Close the front of a laser head's cast housing and carry the bush in which its beam selector turns. Heights are from the mounting face, widths from the centreline.

- **Frame:** a rebate 3.5 mm deep, from 30 to 113 mm up, narrowing from 131.6 to 109.3 mm. Around the selector's axis, 49.5 mm up, it dips to a 25 mm radius. M3 threads at ±60, 35 up and ±51, 108 up.
- **Bush, fitted from behind:** spigot 42 mm across and 1.8 mm long; 63 mm flange with 3.6 mm holes at ±27 mm, level with the axis. Both are cut flat 15.5 mm below the axis, to pass the sill of the frame's opening, 33 mm up.
- **Selector:** its 46 mm grip turns 2 mm ahead of the rebate's floor and must rub on the bush only.

Turning puts up to 0.3 N m on the bush. Selector and bush weigh 0.1 kg and must survive 15 g. Clean room air, 0 to 40 °C; dust stays out. We need 1,000 a year.

The panel is a dust cover and a bearing plate, both lightly loaded: 0.3 N m over studs 54 mm apart is 5.6 N each, and 15 g on 0.1 kg is 15 N. Flat 5052 sheet, laser cut, tumbled and painted, does this without tooling.

- **1.5 mm thick.** The bush's 1.8 mm spigot then stands 0.3 mm proud of the bare sheet. Paint, about 0.05 mm on each face, leaves 0.2 mm, so the grip rubs on the bush and clears the panel by about 0.2 mm.
- **Keyed hole.** It follows the spigot with 0.25 mm play, flat included. A full circle would leave a way in for dust under the flat, where no flange stands behind it. The play alone would leave a slit there, 0.25 mm high and 28 mm long, so silicone sealant fills it. It is applied once the bush is nutted on and before the selector goes in, whose grip then covers the slit. Wiped flush with the panel, it stays clear of the grip as the panel does.
- **Rounded dip.** A 24.3 mm radius below the axis fills the rebate's dip.
- **Stud holes.** Two 3 mm holes take self-clinching M3 studs. The bush is nutted from behind, and no screw head stands beside the grip.
- **Edge gap.** About 0.6 mm all round exceeds the 0.3 mm that the 3.6 mm screw holes allow, so the panel cannot jam in the cast rebate.

The model, in build123d:

```python
"""Front panel, lying on its back: y is the height from the mounting face, and z = 0 the side on the rebate's floor."""

from math import atan, cos, tan
from build123d import *

LOOSE_M3 = 3.6
WIDTH = 142
HEIGHT = 118
TOP_WIDTH = 118
SIDE = WIDTH / 2
RIM = 29
CORNER = 2.5
LEAN = atan((WIDTH - TOP_WIDTH) / 2 / (HEIGHT - RIM))
REBATE = 5
REBATE_Z = 30
DIP_R = 25
SHEET = 1.5
PANEL_GAP = 0.7
PANEL_HOLES = [(s * x, z) for s in (-1, 1) for x, z in ((60, 35), (51, 108))]
TURRET_Z = 49.5
BUSH_D = 42
BUSH_FLAT = 15.5
CUT_PLAY = 0.25
STUD_X = 27


def arch(inset, bottom):
    """The end frame's outline, set in by so much."""
    top = HEIGHT - inset
    low, high = (SIDE - inset / cos(LEAN) - (z - RIM) * tan(LEAN) for z in (bottom, top))
    return [(low, bottom), (high, top), (-high, top), (-low, bottom)]


def rounded(points, radius=CORNER):
    with BuildSketch() as outline:
        Polygon(*points, align=None)
        fillet(vertices(), radius)
    return outline.face()


def panel_outline():
    with BuildSketch() as outline:
        add(rounded(arch(REBATE + PANEL_GAP, REBATE_Z + PANEL_GAP), 2))
        with Locations(PANEL_HOLES):
            Circle(LOOSE_M3 / 2, mode=Mode.SUBTRACT)
    return outline.sketch


# The play under the flat is filled with silicone sealant before the selector goes in
with BuildSketch() as keyed_hole:
    Circle(BUSH_D / 2 + CUT_PLAY)
    split(bisect_by=Plane.XZ.offset(BUSH_FLAT + CUT_PLAY), keep=Keep.BOTTOM)
with BuildPart() as panel:
    with BuildSketch():
        add(panel_outline())
        with Locations((0, TURRET_Z)):
            Circle(DIP_R - PANEL_GAP)
            add(keyed_hole.sketch, mode=Mode.SUBTRACT)
            with GridLocations(2 * STUD_X, 0, 2, 1):
                Circle(3 / 2, mode=Mode.SUBTRACT)
    extrude(amount=SHEET)

result = panel.part
```
